Design the holder for the idler pulley of a printer's 2.4 m belt axis.

Datum: the centre of a bolt pattern on the beam's flat rear face. Four M6 screws, 56 mm apart along the beam and 40 upright, come from inside the beam, where no nut can be held on the far side.
- The pulley's bearing housing has a flat flange, 60 mm across, facing rearward 102 mm behind the beam. Its axis is 148 mm up. Four M5 threads sit on a 48 mm circle.
- The belt runs 65 mm in front of that flange plane and pulls with up to 400 N along the beam. The housing must shift at least 3 mm either way to tension it.
- A rail strip juts 7 mm behind the beam from 57 mm up, and the carriage's tail sweeps to 98 mm behind it.
- Also carried on the flange plane: a limit switch (two M3, 11 mm apart, 66 mm up and centred 36 mm towards the machine's middle) and a guard (two M4, 26 mm apart, 192 mm up).
- 100 a year.

The part has to reach from the beam to a plane 102 mm behind it without touching the strip or the carriage. A stepped fold does this in one piece: a foot on the beam, a shelf that passes 3 mm below the strip, and an upright that stays 4 mm behind the carriage's tail. At 100 a year I laser-cut and fold it from S235.

The belt pulls 97 mm above the middle of the shelf and twists it with 39 N m, more than the 27 N m that twist the upright. In a plate 96 mm wide and 6 mm thick that makes 3 × 39,000 / (96 × 36) = 34 MPa, so 6 mm is comfortable.

The four M5 holes are slots along the belt with 8 mm of travel, 4 either way, and a larger slot lies between them. The foot's M6 holes are tapped, because the screws come from inside the beam. The M3 and M4 holes for switch and guard are tapped too, so nothing needs a nut. The two M3 holes are centred only 6 mm above the end of the bend, where folding would pull them out of shape, so they are drilled and tapped after it.

CAD program (FreeCAD, mm):

```python
"""Idler bracket. The centre of the bolt pattern on the beam's rear face lies at (0, 18, 326); x runs along the beam, away from the machine's middle, y rearward and z up."""

import math
import FreeCAD as App
import Part
from FreeCAD import Vector

PY = Vector(0, 1, 0)
BOTH = (-1, 1)
CLEAR = {3: 3.4, 4: 4.5, 5: 5.5, 6: 6.6, 8: 9, 10: 11}  # ISO 273, medium


def grid(dx, dy, x=0, y=0):
    """The corners of a rectangle about (x, y)."""
    return [(x + i * dx / 2, y + j * dy / 2) for i in BOTH for j in BOTH]


def row(pitch, count, middle=0):
    return [middle + pitch * (k - (count - 1) / 2) for k in range(count)]


def ring(d, count=4, start=45, x=0, y=0):
    turns = [math.radians(start + 360 * k / count) for k in range(count)]
    return [(x + d / 2 * math.cos(a), y + d / 2 * math.sin(a)) for a in turns]


PANEL = 2
HEAVY = 6
BELT_PITCH = 5
BELT_BACK = 1.2
SCAN_TEETH = (20, 20, 972)


def pitch_radius(teeth):
    return teeth * BELT_PITCH / math.tau


def centres(large, small, teeth):
    """The distance between two pulleys under a belt of so many teeth."""
    step = pitch_radius(large) - pitch_radius(small)
    free = BELT_PITCH * (teeth - (large + small) / 2)
    return (free + math.sqrt(free**2 - 8 * step**2)) / 4


RAIL_Z = 395
BLOCK_H = 42
BEAM_D = 36
SADDLE_Z, SADDLE_T = RAIL_Z + BLOCK_H, 20
SADDLE_TOP = SADDLE_Z + SADDLE_T
PULLEY_X, PULLEY_Z = centres(*SCAN_TEETH) / 2, SADDLE_TOP + BELT_BACK + pitch_radius(SCAN_TEETH[0])
BRACKET_W, BRACKET_Y, BRACKET_Z, BRACKET_FOOT, BRACKET_BOLTS = 96, 120, 380, 294, grid(56, 40, 0, 326)
TAKE_UP = 8
BEARING = (12, 28, 8)
CARTRIDGE_CIRCLE = 48
NIP_SCREWS = [(x, 518) for x in row(26, 2)]
LIMIT_X = 1154
SWITCH_L = 46
SWITCH_HOLES = 11
SWITCH_GAP = 2
LIMIT_Z = SADDLE_Z - PANEL - SWITCH_GAP - SWITCH_L + 5
BRACKET_HOLES = [([(x, BEAM_D / 2, z) for x, z in BRACKET_BOLTS], 6), ([(x, BRACKET_Y, z) for x, z in NIP_SCREWS], 4)]
LIMIT_HOLES = ([(x, BRACKET_Y, LIMIT_Z) for x in row(SWITCH_HOLES, 2, LIMIT_X - PULLEY_X)], 3)
IDLER_BRACKET_HOLES = [*BRACKET_HOLES, LIMIT_HOLES]


def line(a, b):
    return Part.LineSegment(a, b).toShape()


def arc(a, b, c):
    return Part.Arc(a, b, c).toShape()


def slot(x, z, length, d):
    """A slot along x through the upright leg; length is between the centres of its ends."""
    r, left, right = d / 2, x - length / 2, x + length / 2
    a, b = Vector(left, BRACKET_Y, z - r), Vector(right, BRACKET_Y, z - r)
    c, e = Vector(right, BRACKET_Y, z + r), Vector(left, BRACKET_Y, z + r)
    edges = [
        line(a, b),
        arc(b, Vector(right + r, BRACKET_Y, z), c),
        line(c, e),
        arc(e, Vector(left - r, BRACKET_Y, z), a),
    ]
    return Part.Face(Part.Wire(edges)).extrude(PY * HEAVY)


def folded(t, top, y):
    """The section of the folded sheet, with an inside radius of t."""
    x = -BRACKET_W / 2
    upper = Vector(x, BRACKET_Y - t, BRACKET_Z + t)
    lower = Vector(x, y + 2 * t, BRACKET_Z - 2 * t)

    def bend(centre, r, *angles):
        turns = [math.radians(a) for a in angles]
        return [centre + Vector(0, r * math.cos(a), r * math.sin(a)) for a in turns]

    bends = [
        bend(upper, t, 0, -45, -90),
        bend(lower, 2 * t, 90, 135, 180),
        bend(lower, t, 180, 135, 90),
        bend(upper, 2 * t, -90, -45, 0),
    ]
    foot = [Vector(x, y, BRACKET_FOOT), Vector(x, y + t, BRACKET_FOOT)]
    head = [Vector(x, BRACKET_Y + t, top), Vector(x, BRACKET_Y, top)]
    edges = [
        line(head[1], bends[0][0]),
        arc(*bends[0]),
        line(bends[0][2], bends[1][0]),
        arc(*bends[1]),
        line(bends[1][2], foot[0]),
        line(*foot),
        line(foot[1], bends[2][0]),
        arc(*bends[2]),
        line(bends[2][2], bends[3][0]),
        arc(*bends[3]),
        line(bends[3][2], head[0]),
        line(*head),
    ]
    return Part.Face(Part.Wire(edges))


top = 528

y = BEAM_D / 2
bracket = folded(HEAVY, top, y).extrude(Vector(BRACKET_W, 0, 0))

cuts = [slot(0, PULLEY_Z, TAKE_UP, BEARING[1] - 8)]
cuts += [slot(x, z, TAKE_UP, CLEAR[5]) for x, z in ring(CARTRIDGE_CIRCLE, y=PULLEY_Z)]
for points, d in IDLER_BRACKET_HOLES:
    cuts += [Part.makeCylinder(d / 2, HEAVY, Vector(*p), PY) for p in points]

result = bracket.cut(cuts)
Part.show(result)
```
